This is the lower half of a toy's greased gearbox, made 150,000 times a year; x and y are measured from a 2 mm upright shaft, and z from the axis of a 3 mm crank shaft that lies along x at y = 0. It holds a 20.1 x 15.1 x 25 mm motor (along x from x = 2 mm, y = 23.3, z = 0), two 2 mm gear pins at (-11.9, 11.9) and (-11.9, 23.3) with lower ends at z = -18.4 and -16 under gears that start at -15.5 and -10.2, a disc on the upright shaft down to -17.7, and the crank's 6.45 mm journal near x = 31, which presses down with 69 N when a child leans on the toy. It stands on three posts with tops at z = -2.5, at (-23, -8), (7, -20.2) and (3, 41), is centred by a 13.4 mm sleeve that ends at -19.6, and must keep down a slider and the pawl in it; the slider's top lies at -34.5, 33 to 43.6 mm out at 132 degrees, and it moves 3 mm inward from there.

Five axes have to stay in place relative to each other, so one piece should carry them all. I split the box at z = 0, through motor and crank shaft, so both drop in from above.

Moulded acetal lets the steel shaft and the crank run directly in the case. At the journal, 69 N over 6.45 x 1.6 mm is 6.7 MPa, which it takes for a short push.

Walls are 1.6 mm. Posts on the floor hold the gear pins in 2.02 mm bores and carry the gears at their heights. Ribs form the motor's cradle and the crank shaft's inner bearing. The upright shaft passes the floor through a 2.3 mm hole.

A collar under the floor fits round the sleeve with 0.1 mm of play, which lines up the shaft before the three ears are screwed down. Long ribs reach down to 0.25 mm above the slider. Four bosses stand 1 mm above the split to locate the lid.

The model, in CadQuery:

```python
"""Gear case. Here z counts from the floor that the toy stands on: the crank shaft's axis, the brief's z = 0, lies at z = 53."""

import math
import cadquery as cq

WALL = 2.5
CASE_WALL = 1.6
RIB = 1.4
RIB_DRAFT = 0.6
BOSS_D, PILOT_D, CLEAR_D = 5.4, 2.1, 2.9  # for 2.6 mm thread-forming screws
SOCKET = 1.0
PIN_D = 2.0
PLAY = 0.15
BEARING_W = 1.6
NECK_D = 10
SELECTOR_ANGLE = 132
SELECTOR_TOP = 18.5
HOLD_RIBS = [(31.5, 39.5, -0.6, 0.6), (34.7, 35.9, -3.8, 3.8), (31.5, 42, -3.8, -2.6)]  # on the gear case: over the pawl, across, along one wall
SECOND = (0.5, 10, 36)
THIRD = (0.8, 12, 30)
IDLER_ANGLE = 135
IDLER_AT = tuple(THIRD[0] * (THIRD[1] + THIRD[2]) / 2 * f(math.radians(IDLER_ANGLE)) for f in (math.cos, math.sin))
CROWN_AT = (IDLER_AT[0], IDLER_AT[1] + SECOND[0] * (SECOND[1] + SECOND[2]) / 2 - PLAY / 2)  # closer by what the gear backs off on its pin
CASE_Z = 33.6
SPLIT_Z = 53
CASE = [(-15.5, -15.5, 10), (12, -15.5, 6), (17, -6.5, 2), (31.4, -6.5, 3), (31.4, 36, 3), (-27.8, 36, 3), (-27.8, 19, 4), (-23.6, 6, 8)]
CASE_SCREWS = [(-3, -19.9, -90), (25, -10.9, -90), (24, 40.4, 90), (-19, 40.4, 90)]  # x, y, the way that the ear points
CASE_FEET = [(-23, -8, 200), (7, -20.2, -90), (3, 41, 90)]
MOTOR_X, MOTOR_SIZE, MOTOR_NOSE, MOTOR_TAIL = 2, (20.1, 15.1, 25), (6.15, 1.7), (9.9, 2.3)  # size 130; its two bosses across and long
IDLER_Z = 37.5
CROWN_Z = 42.8
IDLER_PIN_Z = 34.6
CROWN_PIN_Z = 37
CRANK_X = 31.8
CRANK_SHAFT_D = 3
CRANK_RIB_X = 14.6
CRANK_JOURNAL = 6.6


def cos(degrees):
    return math.cos(math.radians(degrees))


def tan(degrees):
    return math.tan(math.radians(degrees))


def outline(corners, grow=0.0):
    """The closed wire through anticlockwise corners (x, y, radius), grown all round."""
    spots, arcs = [cq.Vector(x, y, 0) for x, y, _ in corners], []
    for k, (_, _, radius) in enumerate(corners):
        a = (spots[k] - spots[k - 1]).normalized()
        b = (spots[(k + 1) % len(spots)] - spots[k]).normalized()
        turn = math.degrees(math.atan2(a.cross(b).z, a.dot(b)))
        out = cq.Vector(a.y + b.y, -a.x - b.x, 0).normalized()
        corner = spots[k] + out * (grow / cos(turn / 2))
        r = radius and radius + math.copysign(1, turn) * grow
        reach = r * abs(tan(turn / 2))
        arcs.append((corner - a * reach, corner - out * math.copysign(r / cos(turn / 2) - r, turn), corner + b * reach))
    wire = cq.Workplane("XY").moveTo(arcs[-1][2].x, arcs[-1][2].y)
    for (start, middle, end), (_, _, radius) in zip(arcs, corners):
        wire = wire.lineTo(start.x, start.y)
        if radius:
            wire = wire.threePointArc((middle.x, middle.y), (end.x, end.y))
    return wire.close()


def drawn(corners, root, tip, grow=0.0):
    """A drafted prism along z: its outline holds at the tip, and it thickens toward the root."""
    height = abs(tip - root)
    prism = outline(corners, grow + height * tan(RIB_DRAFT)).extrude(height, taper=RIB_DRAFT)
    if tip < root:
        prism = prism.mirror("XY")
    return prism.translate((0, 0, root))


def block(x0, x1, y0, y1, root, tip):
    return drawn([(x0, y0, 0), (x1, y0, 0), (x1, y1, 0), (x0, y1, 0)], root, tip)


def turned(*points, at=(0, 0)):
    """A profile (radius, z), turned about z."""
    return cq.Workplane("XZ").polyline(points).close().revolve(360, (0, 0, 0), (0, 1, 0)).translate((*at, 0))


def peg(d, root, tip, at=(0, 0), draft=RIB_DRAFT):
    """A drafted boss or core pin along z, d across at its tip."""
    return turned((0, root), (d / 2 + abs(tip - root) * tan(draft), root), (d / 2, tip), (0, tip), at=at)


def bore(d, mouth, floor, at=(0, 0), lead=0.3):
    """A straight hole along z with a lead-in at its mouth."""
    way = math.copysign(lead, floor - mouth)
    return turned((0, mouth - way), (d / 2 + lead, mouth - way), (d / 2 + lead, mouth), (d / 2, mouth + way), (d / 2, floor), (0, floor), at=at)


def pilot(mouth, floor, at=(0, 0), d=PILOT_D):
    """A drafted hole, d across 3 mm in; in the usual one a screw forms its thread."""
    way = math.copysign(0.3, floor - mouth)
    r = lambda z: d / 2 + (3 - abs(z - mouth)) * tan(RIB_DRAFT)
    return turned((0, mouth - way), (r(mouth) + 0.3, mouth - way), (r(mouth) + 0.3, mouth), (r(mouth + way), mouth + way), (r(floor), floor), (0, floor), at=at)


def slot_x(d, x0, x1, y, z, mouth):
    """A round-bottomed notch along x that opens toward the height mouth."""
    way, flare = math.copysign(1, mouth - z), abs(mouth - z) * tan(2)
    return (
        cq.Workplane("YZ", origin=(x0, 0, 0))
        .moveTo(y - d / 2, z)
        .threePointArc((y, z - way * d / 2), (y + d / 2, z))
        .lineTo(y + d / 2 + flare, mouth)
        .lineTo(y - d / 2 - flare, mouth)
        .close()
        .extrude(x1 - x0)
    )


def ears(spots, root, tip):
    ear = drawn([(-5.6, -3.9, 0), (3.9, -3.9, 3.8), (3.9, 3.9, 3.8), (-5.6, 3.9, 0)], root, tip)
    return [ear.rotate((0, 0, 0), (0, 0, 1), angle).translate((x, y, 0)) for x, y, angle in spots]


def case_ribs(root):
    """The motor's cradle and the crank shaft's bearing, in either half."""
    y, rear, flat = CROWN_AT[1], MOTOR_X + MOTOR_SIZE[2], SPLIT_Z + math.copysign(MOTOR_SIZE[1] / 2 + 0.05, root - SPLIT_Z)
    return [block(MOTOR_X - 1.7, MOTOR_X - 0.2, y - 8.5, y + 12, root, SPLIT_Z),
            *(block(rear + 0.2, rear + 4, y + v - 0.6, y + v + 0.6, root, SPLIT_Z) for v in (-5.9, 0, 5.9)),
            *(block(x, x + RIB, y - 8, y + 12, root, flat) for x in (MOTOR_X + 6, MOTOR_X + 18)),
            block(CRANK_RIB_X - BEARING_W / 2, CRANK_RIB_X + BEARING_W / 2, -12, 4, root, SPLIT_Z)]


def case_seats(mouth):
    y, rear = CROWN_AT[1], MOTOR_X + MOTOR_SIZE[2]
    return [slot_x(MOTOR_NOSE[0] + 0.1, MOTOR_X - 2.2, MOTOR_X + 0.2, y, SPLIT_Z, mouth),
            slot_x(MOTOR_TAIL[0] + 0.2, rear - 0.2, rear + MOTOR_TAIL[1] + 0.2, y, SPLIT_Z, mouth),
            slot_x(CRANK_SHAFT_D + PLAY, CRANK_RIB_X - 2, CRANK_RIB_X + 2, 0, SPLIT_Z, mouth),
            slot_x(CRANK_JOURNAL + PLAY, CRANK_X - 4, CRANK_X, 0, SPLIT_Z, mouth),
            *(slot_x(2, rear + 1, CRANK_X, y + hand * 8, SPLIT_Z, mouth) for hand in (1, -1))]  # the last two pass the motor's leads


floor, sleeve = CASE_Z + CASE_WALL, NECK_D + 3.4

case = drawn(CASE, SPLIT_Z, CASE_Z)
for ear in ears(CASE_SCREWS + CASE_FEET, SPLIT_Z, SPLIT_Z - WALL):
    case = case.union(ear)

cavity = drawn(CASE, SPLIT_Z + 1, floor, -CASE_WALL)
for rib in case_ribs(CASE_Z):
    cavity = cavity.cut(rib)
case = case.cut(cavity)

for x, y, _ in CASE_SCREWS:
    for top in (SPLIT_Z - 8, SPLIT_Z + SOCKET):
        case = case.union(peg(BOSS_D, SPLIT_Z, top, (x, y)))
for x, y, _ in CASE_SCREWS:
    case = case.cut(pilot(SPLIT_Z + SOCKET, SPLIT_Z - 6.6, (x, y)))
for x, y, _ in CASE_FEET:
    case = case.cut(peg(CLEAR_D, SPLIT_Z + 1, SPLIT_Z - WALL - 1, (x, y), 0))
for seat in case_seats(SPLIT_Z + 1):
    case = case.cut(seat)

case = (
    case.union(peg(5, floor, IDLER_Z - 0.05, IDLER_AT))
    .union(peg(4.4, floor, CROWN_Z - 0.05, CROWN_AT))
    .cut(bore(PIN_D + 0.02, IDLER_Z - 0.05, IDLER_PIN_Z, IDLER_AT))
    .cut(bore(PIN_D + 0.02, CROWN_Z - 0.05, CROWN_PIN_Z, CROWN_AT))
    .cut(bore(2.3, floor, CASE_Z - 1))
)
case = case.union(turned((sleeve / 2 + 0.1, CASE_Z), (sleeve / 2 + 1.5, CASE_Z), (sleeve / 2 + 1.45, CASE_Z - 2),
                         (sleeve / 2 + 0.3, CASE_Z - 2)))  # collar that fits round the sleeve
for size in HOLD_RIBS:  # keep the slider and its pawl down
    case = case.union(block(*size, CASE_Z + 1, SELECTOR_TOP + 0.25).rotate((0, 0, 0), (0, 0, 1), SELECTOR_ANGLE))

result = case
```
